One small bracket, five to a robot and 7,500 a year, should do two jobs. Measure from its outer corner.

Four of them tie the side walls of a delivery robot to an aluminium deck. One face lies on the deck, held by an M4 screw into the deck 16 mm from the wall's boss. The other face lies on that boss, where a 3.5 mm tapping screw goes through it into the plastic, 18 mm from the corner. The deck's edge stops 5 mm short of the boss.

The fifth stands behind the battery, 3.5 kg, on an M4 screw 16.5 mm behind the battery's end. It must hold the battery in a bump of 5 g, about 170 N spread over its face. Indoors, out of sight.

At 7,500 a year a progressive die is worth having, so this is a stamped angle with one bend, zinc-plated. The battery sets the material and thickness. Its 170 N acts about 15 mm above the foot, 2.55 N·m. Beside the foot's screw hole 15.5 mm of width is left, 2 mm thick, and sees some 247 MPa. S355 takes it with a factor of 1.4.

Both legs are 28 mm long, which leaves 12 mm of foot beyond the M4 screw to stop the bracket from tipping back. The foot has a 4.5 mm hole at 16 mm. The other leg has a 4 mm hole at 18 mm, which the tapping screw passes freely, so that it pulls the wall tight.

The inside radius is 2 mm, equal to the thickness. It ends 4 mm from the boss, 1 mm short of the deck's edge, so the foot lies flat.

The part in FreeCAD (millimetres):

```python
"""Shell angle."""

import math
import FreeCAD as App
import Part
from FreeCAD import Vector

X, Y, Z = Vector(1, 0, 0), Vector(0, 1, 0), Vector(0, 0, 1)
CLEAR = {3: 3.4, 4: 4.5, 5: 5.5, 6: 6.6, 8: 9}  # ISO 273 clearance holes
ANGLE_W, ANGLE_LEG, ANGLE_T, ANGLE_FOOT_HOLE, ANGLE_LEG_HOLE = 20, 28, 2, 16, 18


def folded(leg, t, r, x):
    """The section of a bent sheet, at x: two equal legs along y and z; the bend has the inner radius r."""
    c = r + t  # the centre of the bend, in y and z
    inner = c - r * math.sqrt(0.5)
    outer = c - (r + t) * math.sqrt(0.5)
    edges = [
        Part.LineSegment(Vector(x, c, 0), Vector(x, leg, 0)),
        Part.LineSegment(Vector(x, leg, 0), Vector(x, leg, t)),
        Part.LineSegment(Vector(x, leg, t), Vector(x, c, t)),
        Part.Arc(Vector(x, c, t), Vector(x, inner, inner), Vector(x, t, c)),
        Part.LineSegment(Vector(x, t, c), Vector(x, t, leg)),
        Part.LineSegment(Vector(x, t, leg), Vector(x, 0, leg)),
        Part.LineSegment(Vector(x, 0, leg), Vector(x, 0, c)),
        Part.Arc(Vector(x, 0, c), Vector(x, outer, outer), Vector(x, c, 0)),
    ]
    return Part.Face(Part.Wire([e.toShape() for e in edges]))


part = folded(ANGLE_LEG, ANGLE_T, ANGLE_T, -ANGLE_W / 2).extrude(X * ANGLE_W)
part = part.cut(Part.makeCylinder(CLEAR[4] / 2, ANGLE_T, Vector(0, ANGLE_FOOT_HOLE, 0), Z))
part = part.cut(Part.makeCylinder(4 / 2, ANGLE_T, Vector(0, 0, ANGLE_LEG_HOLE), Y))

result = part
Part.show(result)
```
